A battery hatch on a track trolley's beam needs a raised surround that carries the lid's hinge and its seal, in rain, with the battery changed daily; 40 a year. From the centre of the beam's 226 × 122 mm opening, on its top face, M3 threads in the wall lie at x = ±94, y = ±65.5. The frame is bonded to that face as well as screwed. The lid, 254 × 150 mm, has two knuckles at x = ±73, 24 mm wide, which turn on 3 mm pins at y = −81 and reach 3.8 mm below them as they turn, and a foam seal 3 mm wide runs just inside the lid's outline.

The hinge gives the height. A knuckle that reaches 3.8 mm from its axis needs that axis 4 mm above the beam to turn freely, and a pin in the middle of the plate has the most metal round it. So the frame is 8 mm thick, with 2.5 mm above and below each pin. The same 8 mm keeps water lying on the beam out of the opening, provided that the adhesive under the rim runs unbroken all round, so that none creeps beneath.

The rim is 14 mm wide. The seal sits on its outer edge and the countersunk screws inside it, on the dry side, so a screw hole can't leak past the seal.

Four lugs, 6 mm wide, stand out from the hinge side, a pair round each knuckle with 0.2 mm of play at each face. The pins are pressed into them.

Everything but the holes is one flat outline, so it is laser-cut from 6061 plate. The screw holes and the hinge's eyes are drilled in a jig, which keeps all four eyes on one line. The screw holes are then countersunk, and the frame is anodised. The eyes are reamed to 2.98 mm only after that, since the anodic layer would narrow them, and so the 3 mm pins press in.

CAD program (FreeCAD, mm):

```python
"""Hatch frame."""

import FreeCAD as App
import Part
from FreeCAD import Vector

CLEAR = {3: 3.4, 4: 4.5, 5: 5.5, 6: 6.6, 8: 9}
SINK = 2.24  # head of an ISO 10642 screw, in diameters
PLAY = 0.4  # of a knuckle between its two lugs, both faces together
TIGHT = 0.02  # a dowel is pressed into a hole reamed so much under, and slides in one reamed so much over
POCKET_R = 9
HATCH_L = 254
HATCH_W = 150
HATCH_RIM = 14
HATCH_FRAME_H = 8
HATCH_SCREWS = [(x, y) for x in (-94, 94) for y in (-65.5, 65.5)]  # inside the seal
HINGE_X = 73
HINGE_W = 24
HINGE_LUG = 6
HINGE_Y = -81
HINGE_Z = 4
HINGE_PIN = 3
RIGHT = Vector(1, 0, 0)
SIDES = (-1, 1)


def rounded_box(length, width, height, radius):
    """A box centred on the z axis, standing on z = 0, with rounded upright edges."""
    box = Part.makeBox(length, width, height, Vector(-length / 2, -width / 2, 0))
    upright = [e for e in box.Edges if abs(e.CenterOfMass.z - height / 2) < 0.01]
    return box.makeFillet(radius, upright)


def sunk_hole(m, depth, place):
    """Clearance hole for a countersunk screw."""
    d = CLEAR[m]
    mouth = SINK * m
    sink = (mouth - d) / 2
    shank = Part.makeCylinder(d / 2, depth - sink, place - Vector(0, 0, depth))
    head = Part.makeCone(d / 2, mouth / 2, sink, place - Vector(0, 0, sink))
    return shank.fuse(head)


frame = rounded_box(HATCH_L, HATCH_W, HATCH_FRAME_H, 4)
lugs = []
for s in SIDES:
    for t in SIDES:
        x = s * HINGE_X + t * (HINGE_W + HINGE_LUG + PLAY) / 2
        corner = Vector(x - HINGE_LUG / 2, HINGE_Y - HINGE_Z, 0)
        lugs.append(Part.makeBox(HINGE_LUG, HATCH_RIM, HATCH_FRAME_H, corner))
frame = frame.multiFuse(lugs).removeSplitter()

# upright edges where the lugs meet the rim
roots = [
    e
    for e in frame.Edges
    if abs(e.CenterOfMass.z - HATCH_FRAME_H / 2) < 0.01
    and abs(e.CenterOfMass.y + HATCH_W / 2) < 0.01
    and abs(e.CenterOfMass.x) < HINGE_X + HINGE_W
]
frame = frame.makeFillet(2.2, roots)

frame = frame.cut(rounded_box(HATCH_L - 2 * HATCH_RIM, HATCH_W - 2 * HATCH_RIM, HATCH_FRAME_H, POCKET_R))
for x, y in HATCH_SCREWS:
    frame = frame.cut(sunk_hole(3, HATCH_FRAME_H, Vector(x, y, HATCH_FRAME_H)))
frame = frame.cut(Part.makeCylinder((HINGE_PIN - TIGHT) / 2, HATCH_L, Vector(-HATCH_L / 2, HINGE_Y, HINGE_Z), RIGHT))

result = frame
Part.show(result)
```
